The two fingers of a robot's hand are one printed nylon piece, 39 mm wide, and swing by about 50 degrees on a pin through the palm. This note is for the pin.

Measured from the hand's middle, the palm's outer faces are at 23 mm on each side. Its walls are 3.1 mm thick with 4.2 mm holes. The fingers have a 4.3 mm bore over their whole width.

The drive rod and the grip together press on the pin with up to 35 N, at worst all in the middle.

The pin must not wander out, yet a technician must be able to remove it on site with hand tools. It works in dry rooms and gets no regular oiling. Quantity: ten a year.

The bores call for a 4 mm pin. Bright bar of that size is already smooth and true, so only the ends need work: each is faced, chamfered by 0.3 mm and grooved in a collet. Stainless 303 cuts cleanly and does not rust without oil.

With all 35 N in the middle of a 43 mm span, bending is 35 x 43 / 4 = 376 N mm. On a 4 mm round that makes 60 MPa, far below the steel's yield.

An E-clip at each end holds the pin and comes off with a small screwdriver. The grooves are 3.2 mm in diameter and 0.7 mm wide, and start 23.1 mm from the middle. That is 0.1 mm outside the palm's faces, so the clips do not squeeze the palm. It also keeps the thinner sections outside the walls, where the pin carries no bending.

At 51 mm overall, 1.4 mm of full diameter remains beyond each groove to back up the clip.

The model, in CadQuery:

```python
"""Knuckle pin."""

import cadquery as cq

PALM_D = 46
KNUCKLE_PIN = 4
PIN_L = 51
PIN_CHAMFER = 0.3
PIN_GROOVE_Z = PALM_D / 2 + 0.1
PIN_GROOVE_D = 3.2
PIN_GROOVE_W = 0.7

pin = (
    cq.Workplane("XY")
    .circle(KNUCKLE_PIN / 2)
    .extrude(PIN_L / 2, both=True)
    .faces("<Z or >Z")
    .edges()
    .chamfer(PIN_CHAMFER)
)

groove = (
    cq.Workplane("XY")
    .workplane(offset=PIN_GROOVE_Z)
    .circle(KNUCKLE_PIN)
    .circle(PIN_GROOVE_D / 2)
    .extrude(PIN_GROOVE_W)
)

result = pin.cut(groove).cut(groove.mirror("XY"))
```
